- Job: throttle or close the mouth of a smoker's chimney, and uncover it fully for a hot fire.
- Datum: the chimney's axis. Its mouth is level, 64 mm outside and 61 mm inside.
- Pivot: an upright M6 screw 44 mm from the axis, through a 16 mm wide support flush with the mouth.
- A spring 9.5 mm across, on the same screw, presses this part down so that friction holds it anywhere.
- Moved by a finger or a stick while hot; nothing stands in its way above the mouth.
- Rain, tar and heat.
- 20,000 a year.

A flat plate that swings sideways needs no hinge in the hot smoke, and the spring can hold it at any opening. I make it a 66 mm disc, which covers the tube with 1 mm to spare all round.

An ear 16 mm wide runs out to the pivot, with a round end and a 6.6 mm hole. It matches the support below and gives the spring a flat seat. Turned by about 93 degrees, the disc is clear of the whole bore, and the ear never reaches over it from there.

Opposite the ear, a tab of the same width sticks out 11 mm past the disc. A finger there is about 80 mm from the pivot, so it beats the friction easily. While the smoker is hot, that finger must wear a heat-proof glove, or a stick does the work: the tab is one piece with the disc, which lies in smoke of 100 C and more, and steel at about 70 C already burns bare skin within a second or so.

Everything lies in one plane, so one stroke of a compound die cuts it from 1.5 mm DC01. The inner corners get 2 mm radii. It is tumbled and coated with heat paint.

The part in CadQuery (millimetres):

```python
"""Chimney cap. A disc with a finger tab on one side and its pivot ear on the other."""

import math

import cadquery as cq

THICK = 1.5
M6_HOLE = 6.6
PIVOT_OUT = 44
COVER_D, COVER_TAB_W, COVER_TAB_OUT = 66, 16, 44

tab = (
    cq.Workplane("XY")
    .center((PIVOT_OUT + COVER_TAB_W / 2 - COVER_TAB_OUT) / 2, 0)
    .slot2D(PIVOT_OUT + COVER_TAB_W / 2 + COVER_TAB_OUT, COVER_TAB_W)
    .extrude(THICK)
)

cap = (
    cq.Workplane("XY")
    .circle(COVER_D / 2)
    .extrude(THICK)
    .union(tab)
    .edges("|Z")
    .filter(lambda e: abs(math.hypot(e.Center().x, e.Center().y) - COVER_D / 2) < 0.01)
    .fillet(2)
    .faces(">Z")
    .workplane(origin=(PIVOT_OUT, 0, 0))
    .hole(M6_HOLE)
)

result = cap
```
